Inside a robot joint, a round circuit board sits 10 mm above an aluminium plate. Its transistors give off 2.3 W, which must get down into the plate.

Datum: the joint's axis, on the plate's top face.
- The hot area is on the board's underside, x −16 to 22, y 19 to 34. A soft pad will fill 0.8 mm between board and part.
- A magnetic ring of 29 mm radius turns about the axis, between 3.5 and 5 mm above the plate. Nothing may touch it.
- The plate has two M2.5 threads at (−7, 39) and (13, 39).
- A motor plug's pins hang below the board along y = 40.
- A post stands at (13, 49), about 4.6 mm across.
- The joint is closed and dry. We need 9,000 a year.

Heat has to travel from an area above a turning ring to a plate beside it, so the part is a Z: a shelf over the ring, an upright outside it and a foot on the plate.

The shelf's top is at 9.2 mm, which leaves the pad its 0.8. At 3 mm thick, its underside clears the ring by 1.2 mm, and the upright stands 2 mm outside the ring. The foot is only 3 mm high where the plug's pins hang down, and ends at y = 44, short of the post.

The section is the same all along, so it is an extruded profile in 6063, sawn to 38 mm and drilled twice at 2.7 mm. That alloy extrudes well and conducts well. About 20 mm of path through 38 × 3 mm of metal costs roughly 0.9 K/W, or 2 K at 2.3 W. The profile's long outer edges are broken by 0.3 mm, which protects the pad and nearby wires. The model leaves the edges of the two sawn ends sharp, so they must be deburred after sawing.

The model, in FreeCAD:

```python
"""Heat bridge."""

import FreeCAD as App
import Part
from FreeCAD import Vector
import math

CLEAR = {2: 2.2, 2.5: 2.7, 3: 3.4, 4: 4.5, 6: 6.6, 8: 8.5}
STANDOFF_L = 10
BRIDGE_X = 3
BRIDGE_L = 38
BRIDGE_T = 3
BRIDGE_GAP = 0.8
BRIDGE_SHELF, BRIDGE_TOE, BRIDGE_SCREWS = (19, 34), 44, ((-7, 39), (13, 39))  # y of the shelf's edges and of the foot's end
DOWN = Vector(0, 0, -1)


def broken(corners):
    """A polygon's corners; one with a third number is chamfered by that much."""
    points = []
    for before, here, after in zip(corners[-1:] + corners[:-1], corners, corners[1:] + corners[:1]):
        if len(here) == 2:
            points.append(here)
            continue
        for other in (before, after):
            share = here[2] / math.dist(here[:2], other[:2])
            points.append((here[0] + (other[0] - here[0]) * share, here[1] + (other[1] - here[1]) * share))
    return points


def heat_bridge_section():
    """A foot on the encoder plate, and a shelf that reaches over the output encoder's ring to lie under the transistors: y, z."""
    (near, far), top = BRIDGE_SHELF, STANDOFF_L - BRIDGE_GAP
    return broken([(far - BRIDGE_T, 0, 0.3), (BRIDGE_TOE, 0, 0.3), (BRIDGE_TOE, BRIDGE_T, 0.3), (far, BRIDGE_T, 0.5), (far, top, 0.3), (near, top, 0.3),
                   (near, top - BRIDGE_T, 0.3), (far - BRIDGE_T, top - BRIDGE_T, 0.5)])


def heat_bridge_holes():
    return [Part.makeCylinder(CLEAR[2.5] / 2, BRIDGE_T, Vector(*spot, BRIDGE_T), DOWN) for spot in BRIDGE_SCREWS]


points = [Vector(BRIDGE_X - BRIDGE_L / 2, y, z) for y, z in heat_bridge_section()]
section = Part.Face(Part.makePolygon(points + points[:1]))
bridge = section.extrude(Vector(BRIDGE_L, 0, 0))
bridge = bridge.cut(heat_bridge_holes())

result = bridge
Part.show(result)
```
